- Protects the speaker in the front of a tabletop robot from fingertips and lets speech through.
- Datum: centre of the pocket that receives it.
- The pocket in the front panel is 32.5 × 14.5 mm with R6.75 corners and 0.9 mm deep. The grille must lie below the panel's surface.
- Behind the pocket's middle is a sound slot 20 × 10 mm with round ends, then a 28 mm, 2 W speaker.
- The pocket floor round the slot is free for fixing. It is painted white, like the whole panel.
- Load: a fingertip on the unsupported middle. Indoor use; the front is visible.
- 10 needed a year.

A fingertip bears on a span of only 10 mm, so thin sheet is enough. I use 0.5 mm stainless, laser-cut, which leaves the face 0.4 mm below the panel. The outline, 32 × 14 mm with R6.5 corners, has 0.25 mm of play all round.

Round holes of 0.9 mm stand in staggered rows at 1.7 mm pitch. That leaves 0.8 mm of metal between them and opens 0.64 / 2.50 = 25 % of the sheet. Holes cover nearly the whole face, but that alone does not hide the sound slot: over the white pocket floor they look light, over the slot dark, and the slot shows as a patch. The pocket floor must be painted matt black before the grille goes in. Their centres keep 1 mm from the edge, which leaves an unbroken rim of at least 0.55 mm.

The sheet is tumbled to take off the burr, then painted only 20 µm thick, so that the holes stay open. Glue on the pocket floor holds it.

The model, in build123d:

```python
"""Grille."""

import math
from build123d import *

GRILLE_W = 32
GRILLE_H = 14
GRILLE_R = 6.5
GRILLE_T = 0.5
MESH_HOLE, MESH_PITCH = 0.9, 1.7


def sin(degrees):
    return math.sin(math.radians(degrees))


def mesh_holes():
    """Staggered rows of holes whose centres keep 1 mm from the grille's edge."""
    rows = [((i + j % 2 / 2) * MESH_PITCH, j * MESH_PITCH * sin(60)) for j in range(-4, 5) for i in range(-10, 10)]
    from_core = lambda x, y: math.hypot(max(abs(x) - GRILLE_W / 2 + GRILLE_R, 0), max(abs(y) - GRILLE_H / 2 + GRILLE_R, 0))
    return [hole for hole in rows if from_core(*hole) < GRILLE_R - 1]


with BuildPart() as grille:
    with BuildSketch():
        RectangleRounded(GRILLE_W, GRILLE_H, GRILLE_R)
        with Locations(mesh_holes()):
            Circle(MESH_HOLE / 2, mode=Mode.SUBTRACT)
    extrude(amount=GRILLE_T)

result = grille.part
```
